A spray pump of about 0.55 kg has to stand on two cradles under a drone. Take the middle of the cradles' four M4 screws as datum: they lie at x ±45, y ±38, and the plate rests on the cradles' flat tops. The pump's feet have M4 holes at x ±33, y 0 and −54, with nuts below. Its foot flange covers 78 mm across and runs from y −61 to +7. Two tubes along x, at y ±21, touch the plate's underside. Landings reach 3 g, and spray drips on it. 200 a year will do.

Both hole patterns lie in parallel planes with nothing between, so a flat plate joins them. It is cut by laser from 2 mm 6061-T6, deburred and anodised; nothing is bent or tapped.

At 3 g the pump weighs 0.55 × 9.81 × 3 = 16 N. Its rear feet stand 16 mm behind the cradle screws, so half of that bends the plate with 0.13 N m. Even across the 64 mm left beside the window that is only 3 MPa. Stiffness under the feet and the screw heads' seats matter more than strength.

The outline is 104 by 116 mm with 6 mm corners. It runs from y −72, behind the pump's flange, to +44, which leaves 6 mm beyond the front screws' centres. A window of 40 by 84 mm between the feet takes out 18 g.

CAD program (CadQuery, mm):

```python
"""Pump plate."""

import cadquery as cq

CLEAR = {3: 3.4, 4: 4.5, 5: 5.5}  # clearance holes by thread
DECK_T = 2
SADDLE_SCREW_Y = 38
PUMP_FEET = ((-33, -54), (33, -54), (-33, 0), (33, 0))
PUMP_PLATE, PUMP_SADDLE_X = (104, -72, 44), 45  # width, rear and front edge

width, rear, front = PUMP_PLATE

window = (
    cq.Workplane("XY")
    .center(0, -14)
    .rect(40, 84)
    .extrude(DECK_T)
    .edges("|Z")
    .fillet(8)
)

plate = (
    cq.Workplane("XY")
    .center(0, (rear + front) / 2)
    .rect(width, front - rear)
    .extrude(DECK_T)
    .edges("|Z")
    .fillet(6)
    .cut(window)
)

holes = (
    cq.Workplane("XY")
    .rarray(2 * PUMP_SADDLE_X, 2 * SADDLE_SCREW_Y, 2, 2)
    .circle(CLEAR[4] / 2)
    .extrude(DECK_T)
)
feet = (
    cq.Workplane("XY")
    .pushPoints(PUMP_FEET)
    .circle(CLEAR[4] / 2)
    .extrude(DECK_T)
)

result = plate.cut(holes).cut(feet)
```
